The lifting links of a manipulator arm hang on steel pins. At each end of a pin there is a gap between a fixed bearing plate and the moving side panel, and something must keep the link central there.

- Pin: 25 mm in diameter, turning with the panel.
- Gap: 13 mm, set by the pin's length. It must never be clamped shut.
- The plate is anodised aluminium. Its needle bearing, 32 mm outside, ends flush with the face.
- Motion: ±35°, two shifts a day, with no greasing.
- Side force: about 100 N, from a hard push by hand.
- 480 a year.

With no grease allowed, the piece itself must be the bearing material. Acetal runs dry against anodised aluminium and steel.

The length is 12.9 mm, so 0.1 mm of play remains in the 13 mm gap and the stack can't bind. The outside is 36 mm. That reaches 2 mm past the needle bearing all round, so the spacer rubs on the plate and not only on the bearing's thin shell. Even if that narrow ring takes all of the 100 N, the pressure is 100 / 213 = 0.5 MPa.

A 25.1 mm bore slips over the pin, with a 0.5 mm lead-in at both ends, so it can go on either way round. It is turned from rod and parted off; only the length needs care.

The part in FreeCAD (millimetres):

```python
"""Pivot spacer."""

import FreeCAD as App
import Part
from FreeCAD import Vector

LEAD = 0.5  # lead-in chamfer
PLATE_Y, PLATE_T = 40, 12
PLATE_OUT = PLATE_Y + PLATE_T
UPPER_D = 25
END_PLAY = 0.1
SPACER_OD = {"pivot": 36, "eye": 32, "anchor": 28, "bar": 28}
HOOD_Y = 65

bore = UPPER_D + 0.1
outside = SPACER_OD["pivot"]
length = HOOD_Y - PLATE_OUT - END_PLAY

part = Part.makeCylinder(outside / 2, length)
part = part.cut(Part.makeCylinder(bore / 2, length + 2, Vector(0, 0, -1)))
bore_edges = [
    e for e in part.Edges
    if isinstance(e.Curve, Part.Circle) and abs(e.Curve.Radius - bore / 2) < 1e-4
]
part = part.makeChamfer(LEAD, bore_edges)

result = part
Part.show(result)
```
